Two of these close the left and right sides of a pump controller, 3,000 a year in all. x runs back from the front, where the case begins, to 403; y is the distance out from the centre line; z is up from the underside.

The chassis's side faces are at y 95.5 and the underside of its floor is at z 1.5. M3 threads for the panel lie at x 10 and 393, z 20 and 76, and at x 75, 201.5 and 328, z 11. Corner flanges lie behind the panel at x 0 to 20 and 383 to 403. The top cover comes down to z 91. Rubber feet reach out to y 87.

On the left side only, seen from behind, a breaker with its terminals fills x 363 to 402, y 47 to 91, z 81 to 100.

Nothing may stand out beyond y 98, because another unit can sit alongside. Loads are from handling only, but the unit's weight matters.

One part serves both sides: its screw pattern is symmetrical along the length, so the right-hand panel is the left-hand one turned end for end.

It is 1.5 mm aluminium, punched, folded and powder coated. Mains wires run close behind it, and if the coating covered all the countersinks and the hook, nothing would surely earth the panel. So the three 5.6 mm countersinks at z 11 are masked bare, and their screws bond it to the bare galvanised chassis on either side. The bottom edge hooks 7 mm under the chassis floor, 1.5 mm short of the feet, and locates the panel while its seven countersunk screws go in.

The top edge has no screws between its ends, so a 15 mm rim folds inward to stiffen it. The rim is 312 mm long and off-centre. On the left it runs from x 24 to 336, 27 mm short of the breaker's terminals. Turned round for the right, it runs from x 67 to 379. Both positions clear the corner flanges by at least 4 mm. Small reliefs at its ends keep the bend from tearing. The top stops at z 90.5, a 0.5 mm seam below the cover.

CAD program (OpenSCAD, mm):

```openscad
// Side panel.

$fn = 96;

LENGTH = 403;
WIDTH = 194;
HEIGHT = 111;
SKIN = 1.5;
COVER_LEG = 20;
SEAM = 0.5;
HOOK = 8.5;
SIDE_TOP = HEIGHT - COVER_LEG - SEAM;
// the side panels' top edge is folded inward
RIM = 15;
RIM_LENGTH = 312;
RIM_X = 180;
TAB_RELIEF = 2;
SIDE_SCREWS = [
    for (x = [10, LENGTH - 10], z = [20, 76]) [x, z],
    for (x = [75, LENGTH / 2, LENGTH - 75]) [x, 11]  // countersinks masked bare, to earth the panel
];
CLEAR = 3.4;  // hole for an M3 thread
COUNTERSINK = 5.6;
eps = 0.01;

function arc(c, r, a0, a1, n = 24) =
    [for (i = [0 : n]) let (a = a0 + (a1 - a0) * i / n) c + r * [cos(a), sin(a)]];

// A right-angle bend and its leg; the outer mould line is centred on the origin,
// the plate lies along x and the leg along y.
module flange(width, reach, t) {
    linear_extrude(width, center = true)
        polygon(concat(
            arc([2 * t, 2 * t], 2 * t, 180, 270),
            [[4 * t, 0], [4 * t, t]],
            arc([2 * t, 2 * t], t, 270, 180),
            [[t, reach], [0, reach]]
        ));
}

// A 90 degree countersunk hole through the skin, going up from z = 0.
module countersunk_hole(r, sink_r, depth) {
    rotate_extrude()
        polygon([
            [0, -eps], [sink_r + eps, -eps], [r, sink_r - r],
            [r, depth + eps], [0, depth + eps]
        ]);
}

difference() {
    union() {
        difference() {
            translate([LENGTH / 2, -WIDTH / 2, 0])
                rotate([90, 0, 90])
                    flange(LENGTH, SIDE_TOP, SKIN);
            translate([RIM_X - RIM_LENGTH / 2 - TAB_RELIEF, -WIDTH / 2 - eps, SIDE_TOP - 3 * SKIN])
                cube([RIM_LENGTH + 2 * TAB_RELIEF, SKIN + 2 * eps, 6 * SKIN]);
        }
        translate([RIM_X, -WIDTH / 2, SIDE_TOP])
            rotate([0, 90, 0])
                flange(RIM_LENGTH, RIM, SKIN);
        translate([0, -WIDTH / 2 + 2 * SKIN, 0])
            cube([LENGTH, HOOK - 2 * SKIN, SKIN]);
    }
    for (p = SIDE_SCREWS)
        translate([p[0], -WIDTH / 2, p[1]])
            rotate([-90, 0, 0])
                countersunk_hole(CLEAR / 2, COUNTERSINK / 2, SKIN);
}
```
